- Couples a long drive tube to a short gear shaft inside a robot's wrist, and lets the two be pulled apart when the wrist comes off.
- Datum: the gear shaft's end, z = 0, positive toward the tube.
- Gear shaft: spline 29 mm across (module 1, 27 teeth, 25°) from z = -22 to 0, then a neck to z = -33, then a 30 mm shoulder. This side stays joined for good.
- Drive tube: the same spline with 0.06 mm of play, from z = 4 to 34. It is pushed in blind, from over a metre away.
- Around both: another rotating tube with a 40 mm bore.
- Torque 36 N m, 90 at peak; up to 2,000 rpm, greased.
- 400 a year.

One internal spline serves both sides, so a broach can be pulled straight through. The muff is turned from 42CrMo4 tube, 70 mm long, and broached over its whole length.

It is pressed on to the gear shaft until it meets the 30 mm shoulder, and reaches to z = 37. That covers the tube's 30 mm of teeth completely. The far mouth has a 3 mm bevel, which guides a tube that nobody can see.

The outside is 37 mm, leaving 1.5 mm to the tube that turns round it. Outside the spline's roots the wall is still 3.9 mm. At 90 N m its shear stress is about 15 MPa, so room and not strength sets the size.

The part in CadQuery (millimetres):

```python
"""Turn muff. Here the gear shaft's end, the brief's z = 0, lies at z = 238, so the muff runs from z = 205 to 275; z is positive toward the tube, as in the brief."""

import math
import cadquery as cq

SIDES = (-1, 1)  # left (near), right (far)


def polar(radius, angle):
    return radius * math.cos(math.radians(angle)), radius * math.sin(math.radians(angle))


MODULE, COUNT, NECK = 1, 27, 11  # neck: the length that the hob needs to run out


def tips(module, count):
    return round(module * (count + 2), 2)


def spline_bore(module, count):
    return round(tips(module, count) - 3 * module, 2)


MUFF_L = 70
MUFF_D = 37
STEM_END = 238
START = STEM_END - 22 - NECK
END = START + MUFF_L


def half_gap(module, count, radius, pressure=20):
    """Half the angle, in radians, of the gap between two involute teeth."""
    pitch, pressure = module * count / 2, math.radians(pressure)
    roll = math.acos(min(1, pitch * math.cos(pressure) / radius))
    return math.pi * module / 2 / (2 * pitch) - (math.tan(pressure) - pressure) + (math.tan(roll) - roll)


def spline_outline(module, count, foot=-0.6):
    """The corners of the hub's broach, with a tooth on +x, from so many modules under its pitch circle."""
    radii = [module * (count / 2 + height) for height in (foot, 0, 1.1)]
    return [polar(r, 360 * (k + 0.5) / count + side * math.degrees(half_gap(module, count, r, 25))) for k in range(count) for side in SIDES for r in radii[::side]]


outer, inner = MUFF_D / 2, spline_bore(MODULE, COUNT) / 2
edge, mouth = 0.5, 3  # the wide mouth leads the tube in

blank = (
    cq.Workplane("XZ")
    .polyline([
        (outer - edge, START), (outer, START + edge), (outer, END - edge), (outer - edge, END),
        (inner + mouth, END), (inner, END - mouth), (inner, START + edge), (inner + edge, START),
    ])
    .close()
    .revolve(360, (0, 0, 0), (0, 1, 0))
)

broach = cq.Workplane("XY", origin=(0, 0, START)).polyline(spline_outline(MODULE, COUNT)).close().extrude(MUFF_L)

result = blank.cut(broach)
```
